Covering the back of a motorised prosthetic hand, this part protects a circuit board from knocks and dust. Positions are from the centre of the wrist face: forward, toward the thumb, and up to the back of the hand. Behind, it meets a cuff at 18 mm forward. Below, it meets the palm cover on a plane that starts 1 mm up and rises 10.3° forward. In front it ends at a stepped knuckle block, whose rear faces lie 13 mm behind knuckles at (85, -30), (91, -10), (96, 10) and (96, 30), fanned by -10, -4, 1 and 7°. The board and its leads reach 24 mm up. Right behind the knuckle block stands a chassis wall 6.5 mm thick, 28.5 mm up but only 25.5 mm beyond 21 mm to either side; its rear corner on the little finger's side is at (64.8, -32). M2.5 screws come from the palm side through a plate whose top is 2 mm up, at (66, 18) and (60, -16.5). A 14 mm stick-on key with a lead belongs at (34, 2). We make 20 hands a year.

The cover carries no working load, so the aim is a light shell with narrow seams. I sinter it in PA12 with a 1.8 mm wall and lacquer it. The curved skin and stepped front edge would otherwise need a mould that 20 pieces do not pay for.

The screws come from the palm side, so the back of the hand shows no heads. Two 6.4 mm posts grow down from the skin to the plate and take brass inserts in 3.5 mm holes, since threads cut in nylon would wear each time the hand is opened.

The front edge follows the knuckle block's steps with a gap of 0.3 mm. The lower edge stands 0.2 mm off the seam plane, so printing tolerance does not hold the cover open. Cuff and palm cover stand back as far, which leaves those seams 0.4 mm open. So the cover keeps off knocks and coarse dirt, but not fine dust. I therefore ask the board's designer for an acrylic conformal coating, 0.03 to 0.13 mm thick, with the plugs masked, put on before the hand is closed.

On the little finger's side the skin is thinned from inside to 1.2 mm over the end of the chassis wall. A full 1.8 mm touches the wall: at its corner at (64.8, -32) the skin's inside is then about 25.2 mm up and the wall 25.5 mm, and at the wall's step, 21 mm out, only 0.2 mm is free. The thinner skin leaves about 0.4 mm free at the corner and 0.8 mm at the step. A hard knock there presses it onto the wall, which then backs it.

The key lies in a round pocket 14.5 mm across, sunk into the skin. The wall would be thin there, so a pad inside restores the floor to 1.3 mm, with a 3 mm hole for the lead.

CAD program (CadQuery, mm):

```python
"""Back cover."""

import math
import cadquery as cq

PALM_ROWS = [(1, -25.5, 25.5, -25.5, 25.5, 2, 0), (8, -26.5, 26, -25.5, 25.5, 2, 0), (17, -30.5, 29, -25, 25.5, 2.1, 2), (28, -34, 33, -22, 26.5, 2.3, 4),
             (44, -37, 38, -16, 28, (2.6, 3), 8), (62, -40, 41, -10, 31, (3, 4), 12), (92, -42, 42, -7, 33.5, (3.3, 4.5), 15)]
PALM_WALL = 1.8
PALM_SEAM = (1, 10.3)
CUFF_END = 18
BUTTON_AT, BUTTON_D = (34, 2), 14
FLOOR_Z = (-1, 2)
COVER_POSTS = [(66, 18), (60, -16.5)]
FINGERS = {"little": (85, -30, 18, -10, 44), "ring": (91, -10, 21, -4, 54), "middle": (96, 10, 21, 1, 60), "index": (96, 30, 18, 7, 54)}
PLATE_FACES = (-13, -9)
FACET = 6.8
THIN_WALL, THIN_AREA = 1.2, (-21, -9, -7, 9)  # over the chassis wall's end; back, front, outer and inner side, from the little finger's knuckle


def cross_section(x, y0, y1, z0, z1, n, mid):
    """The outline across X at x. n: 2 an ellipse, 3 full, 6 nearly square, (above, below)."""
    y, half, edges = (y0 + y1) / 2, (y1 - y0) / 2, []
    for high, power in zip((z1 - mid, z0 - mid), n):
        turns = [k * math.pi / 200 for k in range(201)]
        rise = [abs(math.sin(t)) ** (2 / power) if 0 < k < 200 else 0 for k, t in enumerate(turns)]
        fine = [cq.Vector(x, y + half * math.copysign(abs(math.cos(t)) ** (2 / power), math.cos(t)), mid + high * r) for t, r in zip(turns, rise)]
        run = [0]
        for a, b in zip(fine, fine[1:]):
            run.append(run[-1] + (b - a).Length)
        points = [fine[0]]
        for k in range(1, 12):
            s = run[-1] * k / 12
            i = sum(r <= s for r in run) - 1
            points.append(fine[i] + (fine[i + 1] - fine[i]) * ((s - run[i]) / (run[i + 1] - run[i])))
        points.append(fine[-1])
        ways = [cq.Vector(0, 0, sign * math.copysign(run[-1] / 12, high)) for sign in (1, -1)]
        edges.append(cq.Edge.makeSpline(points, tangents=ways, parameters=[float(k) for k in range(13)], scale=False))
    return cq.Wire.assembleEdges(edges)


def evened(rows, count):
    """Rows at even steps, on curves that pass through the given ones and never overshoot them."""
    steps = [math.hypot(b[0] - a[0], max(abs(v - u) for u, v in zip(a[1:5], b[1:5]))) for a, b in zip(rows, rows[1:])]
    rates = [[(v - u) / h for u, v in zip(a, b)] for a, b, h in zip(rows, rows[1:], steps)]
    slopes = [rates[0], *([2 * p * q / (p + q) if p * q > 0 else 0 for p, q in zip(a, b)] for a, b in zip(rates, rates[1:])), rates[-1]]
    out = []
    for i in range(count):
        s, k = i * sum(steps) / (count - 1), 0
        while k < len(steps) - 1 and s > steps[k]:
            s, k = s - steps[k], k + 1
        t, h = s / steps[k], steps[k]
        out.append([(1 + 2 * t) * (1 - t) ** 2 * a + t * (1 - t) ** 2 * h * p + t * t * (3 - 2 * t) * b + t * t * (t - 1) * h * q
                    for a, b, p, q in zip(rows[k], rows[k + 1], slopes[k], slopes[k + 1])])
    return out


def palm_skin(wall=0.0):
    """A smooth solid along X through the palm's rows. With wall: the room inside, which runs past the open ends."""
    rows = [(*r[:5], *(r[5] if isinstance(r[5], tuple) else (r[5], r[5])), r[6]) for r in PALM_ROWS]
    if wall:
        near = [(rows[max(k - 1, 0)], rows[min(k + 1, len(rows) - 1)]) for k in range(len(rows))]
        rows = [(r[0], *(r[i] + wall * math.hypot(1, (b[i] - a[i]) / (b[0] - a[0])) * (1 if i % 2 else -1) for i in range(1, 5)), *r[5:]) for r, (a, b) in zip(rows, near)]
        rows[0] = (rows[0][0] - 1, *rows[0][1:])
        rows[-1] = (rows[-1][0] + 1, *rows[-1][1:])
    loft = cq.Solid.makeLoft([cross_section(*r[:5], r[5:7], r[7]) for r in evened(rows, 16)])
    return cq.Workplane(obj=loft)


KNUCKLES = {name: cq.Location((x, y, z), (0, 0, 1), fan) for name, (x, y, z, fan, _) in FINGERS.items()}


def facets(x, beyond):
    """The stepped line at x from each knuckle, from the little finger to the index, as corners."""
    last = 2 * len(KNUCKLES) - 1
    spots = [(place, s) for place in KNUCKLES.values() for s in (-1, 1)]
    return [(place * cq.Location((x, s * (beyond if k in (0, last) else FACET), 0))).toTuple()[0][:2] for k, (place, s) in enumerate(spots)]


def above_seam(gap):
    z, rise = PALM_SEAM[0] + gap, math.tan(math.radians(PALM_SEAM[1]))
    corners = [(-10, z - 10 * rise), (110, z + 110 * rise), (110, 50), (-10, 50)]
    return cq.Workplane("XZ").polyline(corners).close().extrude(60, both=True)


def behind_knuckles():
    line = facets(PLATE_FACES[0] - 0.3, 24)
    return (
        cq.Workplane("XY", origin=(0, 0, -40))
        .polyline([*line, (-5, line[-1][1]), (-5, line[0][1])])
        .close()
        .extrude(85)
        .edges("|Z")
        .edges(cq.selectors.BoxSelector((70, -30, -50), (90, 30, 50)))
        .fillet(4)
    )


def button_seat(skin):
    """The plane of the button's seat, with Z pointing outward."""
    line = cq.Edge.makeLine(cq.Vector(*BUTTON_AT, 60), cq.Vector(*BUTTON_AT, 5))
    top = max(v.Z for v in line.intersect(skin.val()).Vertices())
    point = cq.Vector(*BUTTON_AT, top)
    normal = skin.faces(">Z").val().normalAt(point)
    if normal.z < 0:
        normal = normal * -1
    return cq.Plane(origin=point - normal * 1.1, normal=normal)


def along(place, d, low, high):
    """A round boss or hole on a place's Z axis."""
    return cq.Workplane(place).workplane(offset=low).circle(d / 2).extrude(high - low)


skin = palm_skin()
seat = button_seat(skin)
floor = cq.Workplane("XY", origin=(0, 0, FLOOR_Z[1]))

posts = floor.pushPoints(COVER_POSTS).circle(3.3).extrude(45 - FLOOR_Z[1])
part = skin.cut(palm_skin(PALM_WALL).cut(posts)).intersect(above_seam(0.2))
part = part.intersect(behind_knuckles())
part = part.cut(cq.Workplane("XY").box(CUFF_END + 1.2, 100, 100, centered=(False, True, True)).translate((-1, 0, 0)))

back, front, outer, inner = THIN_AREA
thin = cq.Workplane("XY").box(front - back, inner - outer, 20, centered=False).translate((back, outer, 0))
part = part.cut(palm_skin(THIN_WALL).intersect(cq.Workplane(obj=thin.val().moved(KNUCKLES["little"]))))  # clears the chassis wall

part = part.union(floor.pushPoints(COVER_POSTS).circle(6.4 / 2).extrude(14))
part = part.cut(floor.pushPoints(COVER_POSTS).circle(3.5 / 2).extrude(7))

part = part.union(along(seat, BUTTON_D + 2.5, -1.3, -0.5))
part = part.cut(along(seat, BUTTON_D + 0.5, 0, 3))
part = part.cut(along(seat, 3, -3, 1))

result = part
```
